Pressing this part with the thumb drives a sleeve that pushes the used tip off a pipette.

Heights are from the handle's mouth, x from the instrument's axis.
- Travel: 8 mm down, stopped by a shoulder of the ABS handle at 100.5 mm. The handle's notch above it, open from x 11.5 mm, must look closed at rest.
- Shaft room: from x 11.5 mm to the handle's inner wall, at x 17.2 mm near the top. It passes a 7.9 mm wide slot in the nylon body's floor, whose underside is at 11.0 mm.
- Return spring, 3.4 mm in diameter, at x 13.6 mm, standing on a 3.5 mm wide ledge at 80 mm; needs 28.5 mm at rest.
- Sleeve's arm: top at 9.3 mm, 4.0 mm thick, with a slot 6.46 mm wide from x 11.6 to 14.3 mm. It must come off by hand; the pusher must stay in.
- Thumb: 30 N at x 19 mm. 50,000 a year.

The pusher slides on nylon and ABS and needs springy catches, so acetal suits it. One moulding does it all: pad, shaft and latches, formed between a cavity for the back and a core for the hollow side.

The shaft is a channel, 7.6 mm wide and 5 mm deep, open toward the axis. Its 4 mm hollow houses the spring and clears the ledge. Its weakest section, at the slotted foot, has about 15 mm² and carries 30 N at 2 MPa, before the bending from the offset thumb.

The pad's underside stands at 108.5 mm, 8 mm above the shoulder. It reaches out to x 26.4 mm, and a thin shell below it fills the notch.

The foot is slotted up to 18.5 mm, which makes two sprung legs. Their upper barbs catch 0.4 mm per side under the body's floor and keep the pusher in. The lower barbs hold the sleeve's arm with 0.15 mm of play; pinching the legs frees it. The shaft's end, not the barbs, pushes the arm down.

The model, in FreeCAD:

```python
"""Ejector pusher."""

from math import radians, sqrt, tan
import FreeCAD as App
import Part
from FreeCAD import Vector

DRAFT = 0.6
SLOPE = tan(radians(DRAFT))
EJECT = 8
GRIP = (11.4, 8.6, 11, 40)  # the handle's outline at its mouth: radius opposite the ejector, radius at the ejector, their distance, radius of the flanks
RIM_WALL = 1.3
SHOULDER = 100.5
NOTCH_X = 11.5
FLOOR = 11
CONE_FLANGE = FLOOR - 1.5
PAD, PAD_END, PAD_HALF, PAD_T = SHOULDER + EJECT, 26.4, 7.5, (6.2, 2.8)
PUSHER_X, PUSHER_BACK, CHANNEL, PUSHER_HALF = NOTCH_X + 0.2, 16.7, 2, 3.8
SHELL_LAP, SHELL_INSET = 4, RIM_WALL + SHOULDER * SLOPE + 0.2
SLEEVE_TOP = CONE_FLANGE - 0.2
ARM_T = 4
FORK_ROOT, PRONG, BARB, LATCH_PLAY = 18.5, (2.5, 3.2), 0.55, 0.15  # the pusher's forked foot: a prong's width and its outer face


def outline(*points):
    """A face through the points."""
    points = [Vector(*p) for p in points]
    return Part.Face(Part.makePolygon(points + points[:1]))


def egg(section, inset=0, z=0):
    """Two circles on the x axis, joined by tangent arcs."""
    big, small, apart, flank = section
    x = ((flank - big) ** 2 - (flank - small) ** 2 + apart ** 2) / (2 * apart)
    centre, rear = Vector(x, -sqrt((flank - big) ** 2 - x * x), 0), Vector(apart, 0, 0)
    a, b = [centre + (p - centre).normalize() * (flank - inset) for p in (Vector(), rear)]
    mid = centre + ((a + b) * 0.5 - centre).normalize() * (flank - inset)
    a2, b2, mid2 = [Vector(p.x, -p.y, 0) for p in (a, b, mid)]
    arcs = [(a, Vector(inset - big, 0, 0), a2), (a2, mid2, b2), (b2, Vector(apart + small - inset, 0, 0), b), (b, mid, a)]
    face = Part.Face(Part.Wire([Part.Arc(*arc).toShape() for arc in arcs]))
    return face.translated(Vector(0, 0, z))


def front(shape):
    """The part of a shape beyond the pusher's flat face."""
    return shape.common(Part.makeBox(40, 60, 200, Vector(PUSHER_X, -30, 0)))


def pusher_room():
    # The hollow of the shell, the spring's channel, the slot that parts the foot into two sprung legs, and the pad's coring
    x = PUSHER_X
    z, height = SHOULDER - SHELL_LAP, Vector(0, 0, SHELL_LAP + EJECT)
    core = outline((x, -PUSHER_HALF, z), (20, 0.12 - PUSHER_HALF, z), (20, PUSHER_HALF - 0.12, z), (x, PUSHER_HALF, z))
    hollow = front(egg(GRIP, SHELL_INSET + 1.5, z).extrude(height)).cut(core.extrude(height))

    z = SLEEVE_TOP
    channel = outline((x, -CHANNEL, z), (15.5, 0.05 - CHANNEL, z), (15.5, CHANNEL - 0.05, z), (x, CHANNEL, z))
    channel = channel.extrude(Vector(0, 0, PAD - SLEEVE_TOP))

    r = CHANNEL - 0.05
    a, b = Vector(15.5, -r, SLEEVE_TOP), Vector(15.5, r, SLEEVE_TOP)
    c, d = Vector(15.5, r, FORK_ROOT - r), Vector(15.5, -r, FORK_ROOT - r)
    slot = Part.Face(Part.Wire([
        Part.LineSegment(a, b).toShape(),
        Part.LineSegment(b, c).toShape(),
        Part.Arc(c, Vector(15.5, 0, FORK_ROOT), d).toShape(),
        Part.LineSegment(d, a).toShape(),
    ])).extrude(Vector(2, 0, 0))

    coring = outline((x, -5, PAD + 1.4), (x + 9.5, -5, PAD + 1.5), (x + 9.5, -5, PAD + 2.6), (x, -5, PAD + PAD_T[0] - 1.5))
    coring = coring.extrude(Vector(0, 10, 0))
    return hollow.multiFuse([channel, slot, coring]).removeSplitter()


x, y, latch, stop = PUSHER_X, PRONG[1], SLEEVE_TOP - ARM_T - LATCH_PLAY, PUSHER_HALF + BARB

# thumb pad
pad = egg((PAD_HALF + 0.2, 6.9, PAD_END - x + 3 - 6.9, 300), z=PAD - 1).translated(Vector(x - 3, 0, 0))
pad = pad.extrude(Vector(0, 0, 10))
wedge = outline((x, -10, PAD), (30, -10, PAD + (30 - x) * SLOPE), (30, -10, PAD + PAD_T[1] - 0.8), (x, -10, PAD + PAD_T[0]))
pad = pad.common(wedge.extrude(Vector(0, 20, 0)))
pad = pad.makeFillet(1.1, [e for e in pad.Edges if e.BoundBox.XLength > 1])

# the shell that fills the handle's notch
shell = front(egg(GRIP, SHELL_INSET, SHOULDER - SHELL_LAP).extrude(Vector(0, 0, SHELL_LAP + EJECT + 1.5)))

# shank
half = [(x, PUSHER_HALF), (PUSHER_BACK - 1.6, PUSHER_HALF - 0.05), (PUSHER_BACK, 1.6)]
shank = outline(*[(px, py, SLEEVE_TOP) for px, py in half], *[(px, -py, SLEEVE_TOP) for px, py in reversed(half)])
shank = shank.extrude(Vector(0, 0, SHOULDER - SLEEVE_TOP))

pusher = pad.multiFuse([shell, shank]).removeSplitter().cut(pusher_room())

# Square barbs. The lower ones latch the sleeve, which pushes on with 3 N and drops off when they are pinched with 2 N. The upper ones stop the pusher under the body's floor
barbs = [(CHANNEL, latch - 2.5), (y - 0.25, latch - 2.5), (y + BARB, latch - 0.65), (y + BARB, latch), (y, latch), (y, SLEEVE_TOP),
         (PUSHER_HALF, SLEEVE_TOP), (stop, FLOOR - 0.3), (stop, FLOOR), (CHANNEL, FLOOR)]
prongs = [outline(*[(x, side * py, pz) for py, pz in barbs]).extrude(Vector(PRONG[0], 0, 0)) for side in (1, -1)]

result = pusher.multiFuse(prongs).removeSplitter()
Part.show(result)
```
